Your part holds a filter disc and its guard grid down in a pocket, and comes out again when the filter is changed.

Take the grid's top face as zero, heights upward. The pocket above it is 64.7 mm across, and the part goes in through it. A groove in the pocket wall has its root at 67.8 mm across and its floor at -0.4. Its upper side is a ramp at 30° to the grid, from 2.83 at the pocket wall down to 1.93 at the root. Two opposite notches, 4 mm wide, reach out to a radius of 34.1 mm, so that a pick can get behind the part.

It must press on the grid all the time, though the pack's thickness varies by ±0.1 mm, and hold against 300 N from below. Expect dry friction of 0.2 or more. Keep 60 mm clear in the middle. Vacuum, 150 °C, no grease; 1,000 a year.

An open ring of round wire can wedge itself under the ramp, so it clamps though the pack's thickness varies. It is coiled from 3 mm spring steel 301, which needs little tooling.

Seated, it is 66.3 mm outside: 0.8 mm into the groove, with 0.75 mm left to the root for a thinner pack. Inside it leaves 60.3 mm clear. The 8 mm gap closes by π x 1.6 = 5 mm in the pocket, so the ends never meet. They are chamfered by 0.3 mm.

The wire is coiled to a mean diameter of about 68.5 mm, so it keeps pushing outward. With E = 185,000 MPa and I = 3.98 mm⁴, the push is an estimated 4π/3 x E x I x (1/31.65 - 1/34.25) / 31.65 = 230 N. A 2 mm wire sprung as far would give a fifth of that, since stiffness goes with the fourth power. At friction 0.2 on the ramp, 300 N from below closes the ring with 300 x tan(30° - 11.3°) = 102 N, so a nominal pack should hold. Without friction it would be 173 N, still less than the 230 N, so the ring would hold with less to spare; a push-out test has to confirm the hold.

CAD program (build123d, mm):

```python
"""Snap ring. Z = 0 is the middle of the wire, 1.5 mm above the grid's top face."""

from math import degrees
from build123d import *

WIRE_D = 3
SNAP_D = 66.3
SNAP_GAP = 8
WIRE_CHAMFER = 0.3
SNAP_R = (SNAP_D - WIRE_D) / 2
SNAP_ARC = 360 - degrees(SNAP_GAP / SNAP_R)

with BuildPart() as ring:
    with BuildSketch(Plane.XZ):
        with Locations((SNAP_R, 0)):
            Circle(WIRE_D / 2)
    revolve(axis=Axis.Z, revolution_arc=SNAP_ARC)
    chamfer(ring.faces().filter_by(GeomType.PLANE).edges(), WIRE_CHAMFER)

result = ring.part
```
